8,000 a year of a screw that drives an actuator's bronze nut. At 252 rpm the nut must move at 16.8 mm/s, and it must stay put under load with the power off.

Datum: the front face of the front bearing; plus is forward.
- Front bearing: bore 15, 7 wide.
- Gear: from -20 to -7, bore 15.14 with two flats 12.52 apart, up to 7.8 N m.
- Thrust bearing: bore 12, from -56.5 to -40.6, held from behind by an M10 x 1 nut 8.4 high. A spacer with a 12.2 bore fills the gap to the gear.
- A blind recess ends at -68.
- The nut's thread is 24 long, with a 45 degree chamfer at each end, and its rear face travels from +3 to +311. At +3 the screw must stop it.
- At the tip: a loose bush, bore 12.2, 7.8 long, under a 4 mm washer and an M8 screw 16 long.
- The rod round the screw has a 23 mm bore.
- Axial load 6,000 N either way, in a column 777 mm between pins.

The speeds fix a lead of 4 mm. At 20 mm outside, the lead angle is 4.05 degrees, which locks from a friction of about 0.07 and still fits the 23 mm bore. If the whole 777 mm had the 15.5 mm thread root, it would buckle at 9.7 kN. C45 bar is turned at both ends, and the thread is cut between collet and centre. The shank steps down rearward from 20 to 15, 12 and M10, so every part on it slides on from behind against one shoulder. Two milled flats, 12.4 mm apart, take the gear's torque. In pull the 8.6 mm relief in front of the M10 thread is weakest: 6,000 / 58 = 103 MPa. The collar's front is a cone that stops the nut on its chamfer. Both thread ends are chamfered past the root, so no feather edge is left. The tip is an 11.96 mm journal, 8 mm long, with an M8 thread in it.

The part in build123d (millimetres):

```python
"""Lead screw."""

from math import radians, tan
from build123d import *

STROKE, OVERRUN = 300, 4  # between the limit switches; from there to each hard stop (the braked motor runs on by 1.5)
FRONT_FACE = 61
PRESS = 0.008
SLIP = 0.04
STUB_SEAT = 0.5
CUP_FLOOR = 4
THRUST_BEARING = (12, 32, 15.9, 18)
SHAFT_BEARING = (15, 28, 7, 19.2)
THRUST_AT = STUB_SEAT + CUP_FLOOR
RING_AT = THRUST_AT + THRUST_BEARING[2]
SCREW_D, LEAD, CREST_PLAY, FLANK_PLAY, FLANK_ANGLE = 20, 4, 0.25, 0.15, 30
SCREW_ROOT = SCREW_D - LEAD - 2 * CREST_PLAY
NUT_BORE = SCREW_D - LEAD
GROOVE_FLOOR = LEAD / 2 + FLANK_PLAY - (LEAD / 2 + 2 * CREST_PLAY) * tan(radians(FLANK_ANGLE / 2))
COLLAR_H = 3
THREAD_START = 12.5
NUT_THREAD = 24
THREAD_CHAMFER = 2.3  # at 45 degrees and past the root, on both ends of screw and nut
SCREW_NECK, NUT_MOUTH = SCREW_D - 2 * THREAD_CHAMFER, NUT_BORE + 2 * THREAD_CHAMFER
STOP_CONE = COLLAR_H + (NUT_MOUTH - SCREW_D) / 2  # the collar's front is the inner stop, and fits the nut's chamfer
NUT_AT = FRONT_FACE + COLLAR_H + OVERRUN
THREAD_END = NUT_AT + NUT_THREAD + STROKE + OVERRUN - FRONT_FACE
TIP_D = 12
TIP_LENGTH = 8
TIP_TAP = 14.5
TIP_THREAD = 8
OUTPUT_AT = 41
OUTPUT_AF = 12.4
LOCK_THREAD = (10, 1)
SCREW_FLATS = (OUTPUT_AT + 0.5 - FRONT_FACE, 0.6 - SHAFT_BEARING[2])
JOURNAL_END = THRUST_AT + 0.6 - FRONT_FACE
SCREW_SHANK = [(8.6, JOURNAL_END - 11), (LOCK_THREAD[0], JOURNAL_END - 10.3), (LOCK_THREAD[0], JOURNAL_END - 1.5), (8.6, JOURNAL_END - 1.5), (8.6, JOURNAL_END), (11.2, JOURNAL_END),
               (THRUST_BEARING[0] + PRESS, JOURNAL_END + 0.4), (THRUST_BEARING[0] + PRESS, RING_AT - 0.5 - FRONT_FACE), (THRUST_BEARING[0] - SLIP, RING_AT - FRONT_FACE), (THRUST_BEARING[0] - SLIP, SCREW_FLATS[0]),
               (14, SCREW_FLATS[0]), (SHAFT_BEARING[0] + PRESS, SCREW_FLATS[0] + 0.5), (SHAFT_BEARING[0] + PRESS, 0), (SCREW_D - 0.8, 0), (SCREW_D, 0.4)]
SCREW_RELIEF = [(SCREW_D, STOP_CONE), (SCREW_NECK, STOP_CONE + THREAD_CHAMFER), (SCREW_NECK, THREAD_START), (SCREW_D, THREAD_START + THREAD_CHAMFER)]
SCREW_TIP = [(SCREW_D, THREAD_END - THREAD_CHAMFER), (SCREW_NECK, THREAD_END), (TIP_D - SLIP, THREAD_END), (TIP_D - SLIP, THREAD_END + TIP_LENGTH - 0.4), (TIP_D - 0.8, THREAD_END + TIP_LENGTH)]
TAP_PITCH = {3: 0.5, 4: 0.7, 5: 0.8, 8: 1.25}
UP = (Align.CENTER, Align.CENTER, Align.MIN)


def section(outside, inside=()):
    """Half section of a turned piece; both outlines run toward +Z."""
    inside = list(inside) or [(0, outside[0][1])]
    back = [(0, outside[-1][1])] if inside[-1][0] == 0 else []
    back += [*reversed(inside)] + ([(0, outside[0][1])] if inside[0][0] == 0 and inside[0][1] != outside[0][1] else [])
    with BuildSketch(Plane.XZ) as sketch:
        with BuildLine():
            Polyline([(d / 2, z) for d, z in [*outside, *back]], close=True)
        make_face()
    return sketch.sketch


def rounds(places, d, z0, z1, mode=Mode.SUBTRACT):
    """Plain holes, or with Mode.ADD plain studs."""
    with Locations(*[(x, y, min(z0, z1)) for x, y in places]):
        Cylinder(d / 2, abs(z1 - z0), align=UP, mode=mode)


def tap_drill(d):
    return round(d - TAP_PITCH[d], 1)


def tap_drill_depth(d, depth):
    return depth + 2 * TAP_PITCH[d]


def tapped(places, d, mouth, depth, way):
    """Blind tapped holes, with the drilled room under the thread."""
    rounds(places, d, mouth, mouth + way * depth)
    rounds(places, tap_drill(d), mouth, mouth + way * tap_drill_depth(d, depth))


def thread_groove(floor_d, open_d, z0, z1):
    """Turns of a right-handed trapezoidal groove, whose middle crosses +X at z0."""
    spread = GROOVE_FLOOR / 2 + abs(open_d - floor_d) / 2 * tan(radians(FLANK_ANGLE / 2))
    corners = [(floor_d / 2, 0, -GROOVE_FLOOR / 2), (open_d / 2, 0, -spread), (open_d / 2, 0, spread), (floor_d / 2, 0, GROOVE_FLOOR / 2)]
    turn = Solid.sweep(Face(Wire.make_polygon(corners)), Edge.make_helix(LEAD, LEAD, floor_d / 2), is_frenet=True)
    return [Pos(0, 0, z0 + k * LEAD) * turn for k in range(int((z1 - z0) / LEAD) + 1)]


with BuildPart() as screw:
    revolve(section(SCREW_SHANK + SCREW_RELIEF + SCREW_TIP), Axis.Z)
    with BuildSketch(Plane.XY.offset(SCREW_FLATS[0])):
        Rectangle(SCREW_D, SCREW_D)
        Rectangle(OUTPUT_AF, SCREW_D, mode=Mode.SUBTRACT)
    extrude(amount=SCREW_FLATS[1] - SCREW_FLATS[0], mode=Mode.SUBTRACT)
    tapped([(0, 0)], TIP_THREAD, THREAD_END + TIP_LENGTH, TIP_TAP, -1)
    turns = thread_groove(SCREW_ROOT, SCREW_D + 0.6, THREAD_START - LEAD / 2, THREAD_END + LEAD / 2)
    for every_other in (turns[::2], turns[1::2]):
        add(every_other, clean=False, mode=Mode.SUBTRACT)

result = screw.part
```
